Home position on the track is read by an inductive sensor, M12 × 1 and 90 mm long, looking straight up at a steel cam. I need its holder. Datum is the sensor's axis.

The cam's lower edge passes 70 mm above the underside of a 20 mm steel bar, and the sensor wants about 1.5 mm of gap, adjustable. That bar is what you fix to: its edge is 40 mm from the axis, and it runs on to a beam wall at 140 mm. A rack lies on the bar's top as far as 64 mm from the axis, so no hole may come up underneath it. The sensor weighs 40 g. There is vibration, and some oil. One per track, 60 a year.

A flat strip under the bar does it: no fold, no second piece. It is 125 × 30 mm, laser-cut from 8 mm S235 and zinc plated against rust; the oil does steel no harm.

The sensor screws directly into an M12 × 1 thread near one end. Eight millimetres gives eight turns, one turn moves the face 1 mm, and a lock nut holds it. The face ends up 68.5 mm above the strip, so the steel around the thread doesn't disturb it.

Two 6.6 mm holes at 72 and 94 mm take M6 screws into the bar. The nearer thread's edge is at 69 mm, almost 5 mm behind the rack. Two screws in line also stop the strip from turning. It ends at 110 mm, 30 mm short of the beam.

The part in CadQuery (millimetres):

```python
"""Sensor strip. X is from the sensor.."""

import cadquery as cq

CAM_X = -590
HOME_T = 8
HOME_W = 30
HOME_L = 125
HOME_XS = (-496, -518)
CLEAR = {4: 4.5, 5: 5.5, 6: 6.6, 8: 9, 10: 11, 12: 13.5, 16: 17.5, 20: 22, 24: 26}

strip = (
    cq.Workplane("XY")
    .center((HOME_L - HOME_W) / 2, 0)
    .rect(HOME_L, HOME_W)
    .extrude(HOME_T)
    .edges("|Z")
    .fillet(5)
)
holes = (
    cq.Workplane("XY")
    .circle(12 / 2)  # M12 x 1
    .pushPoints([(x - CAM_X, 0) for x in HOME_XS])
    .circle(CLEAR[6] / 2)
    .extrude(HOME_T)
)

result = strip.cut(holes)
```
